Something has to clamp a two-bladed drone propeller down on its hub. That is your part, at 24,000 a year.

Datum: top of the propeller's root, on the rotor axis, blades along x, z up. The root is 4 mm thick. It is a disc of 20.6 mm diameter with two flats, 15.2 apart across y. Under it, at z -4, lies the hub's flat top, which is wider than the root and must not be touched.

Two countersunk M2 x 10 screws pass down through the root at x ±6.8 into threads that start at z -4 and are 4 mm deep.

The propeller lifts with 17.5 N at full power, turns at up to 9,000 rpm and takes 0.3 N m. It flies in rain and salt spray. Nothing may stick out that could catch a fishing line.

Lift pushes the root up against this plate, so the two screws share 17.5 N, under 9 N each. Moulded glass-filled nylon carries that easily, keeps the rotor light and doesn't rust.

The plate is a disc, 22 mm across, so it covers the whole root. It is 2.5 thick: an M2 x 10 screw then reaches 3.5 mm into the 4 mm thread, without bottoming. The heads sit in countersinks and the upper edge is rounded by 1 mm, so a line slides off.

Two skirts, 10 mm wide, hang down beside the root's flats with 0.15 clearance each, and hold the plate square to the blades while the screws go in. They end 0.3 above the hub, so the clamping force goes into the root and not into the skirts.

The mould parts at the clamping face.

The part in CadQuery (millimetres):

```python
"""Hub plate."""

import math
import cadquery as cq

DRAFT = 0.75
ROOT_T = 4
ROOT_W = 15.2
ROOT_SCREW = 6.8
PLATE_R, PLATE_T, SKIRT_R, SKIRT_W = 11, 2.5, 9.8, 10


def make_hub_plate():
    """Clamps the blade's root; the two skirts under its brim hold the root's flats."""
    slope = math.tan(math.radians(DRAFT))
    skirt_h = ROOT_T - 0.3
    body = (
        cq.Workplane("XZ")
        .polyline([
            (0, -skirt_h),
            (SKIRT_R - skirt_h * slope, -skirt_h),
            (SKIRT_R, 0),
            (PLATE_R, 0),
            (PLATE_R - PLATE_T * slope, PLATE_T),
            (0, PLATE_T),
        ])
        .close()
        .revolve(360, (0, 0), (0, 1))
        .faces(">Z").edges().fillet(1)
    )

    under = cq.Workplane("XY").workplane(invert=True)
    root = under.rect(30, ROOT_W + 0.3).extrude(ROOT_T, taper=-1)
    body = body.cut(root)
    for way in (1, -1):
        side = (
            cq.Workplane("XY").workplane(invert=True)
            .center(way * (SKIRT_W / 2 + 15) / 2, 0)
            .rect(15 - SKIRT_W / 2, 30)
            .extrude(ROOT_T, taper=-1)
        )
        body = body.cut(side)

    return (
        body.faces(">Z").workplane(origin=(0, 0, PLATE_T))
        .pushPoints([(-ROOT_SCREW, 0), (ROOT_SCREW, 0)])
        .cskHole(2.3, 4.6, 90)
    )


result = make_hub_plate()
```
